While no chamber is fitted, the upward-facing inlet of a laboratory vacuum pump has to be covered against dust, dropped screws and fingers.
- It goes on a steel flange 95.0 mm across and 12 mm thick, with a 0.5 mm chamfer round the upper edge.
- The flange's top is a sealing face and must not be scratched.
- Nothing in the inlet stands above that face. Turning parts begin 13.5 mm below it.
- One hand pushes it on and pulls it off, without a tool. It must not fall off when the pump is moved.
- It need not hold vacuum, but it may shed no fibres or particles into the inlet.
- Used at 5 to 35 °C, never during baking.
- 300 a year are needed, so any tool must be simple.

LDPE is soft enough to spare the sealing face and to stretch a little over the flange. The cap is injection moulded. At 300 a year the mould has to be cheap, and this shape needs only a cavity and a core, without slides.

The skirt is 95.8 mm inside at the top and opens by 1° towards the mouth, so it clears the flange by at least 0.4 mm. Six ribs, 9 mm long, do the gripping. At their lower ends they overlap the flange by 0.2 mm, which its chamfer leads in, and at the top by 0.34 mm. The cap therefore starts easily and tightens as it goes home, while air escapes between the ribs. The same taper lets the core withdraw.

A slighter grip could not be relied on. From 20 to 35 °C the LDPE outgrows the steel by 0.13 mm on the radius, and a moulding shrinkage 0.3% below the expected value adds 0.14 mm. Ribs that just touched the flange at their lower ends would overlap it by only 0.14 mm at the top, and such a cap could sit loose and fall off when the pump is tipped. Of the 0.34 mm, 0.07 mm is left in the worst case. At 5 °C, with the shrinkage 0.3% above the expected value, the lower ends overlap the flange by 0.47 mm, still within its chamfer.

The skirt is 13.3 mm deep and ends 1.3 mm below the flange, which leaves an edge to pull on. The inside corner has a radius of 0.4 mm, which fits within the flange's chamfer. Top and skirt are both 1.2 mm thick, so they cool evenly.

The part in build123d (millimetres):

```python
"""Dust cap."""

from math import radians, tan
from build123d import *

FLANGE_R = 47.5
CAP_R, CAP_WALL, CAP_H = FLANGE_R + 0.4, 1.2, 14.5
CAP_RIBS, RIB_R, RIB_H, RIB_GRIP = 6, 0.7, 9, 0.35  # ribs that grip the flange
HANG = (Align.CENTER, Align.CENTER, Align.MAX)


def half_section(points):
    with BuildSketch() as sketch:
        Polygon(*[p[:2] for p in points], align=None)
        for r, z, size in (p for p in points if len(p) == 3):
            (chamfer if size > 0 else fillet)(sketch.vertices().sort_by_distance((r, z))[0], abs(size))
    return Plane.XZ * sketch.face()


skirt = CAP_H - CAP_WALL
mouth = CAP_R + skirt * tan(radians(1))
with BuildPart() as part:
    revolve(half_section([(0, 0), (CAP_R, 0), (mouth, -skirt), (mouth + CAP_WALL, -skirt), (CAP_R + CAP_WALL, CAP_WALL), (0, CAP_WALL)]), Axis.Z)
    fillet(part.edges().sort_by(Axis.Z)[-1], 1)
    fillet(part.edges().filter_by_position(Axis.Z, -0.1, 0.1), 0.4)
    with PolarLocations(FLANGE_R - RIB_GRIP + RIB_R, CAP_RIBS):
        Cone(RIB_R - 0.15, RIB_R, RIB_H, align=HANG)

result = part.part
```
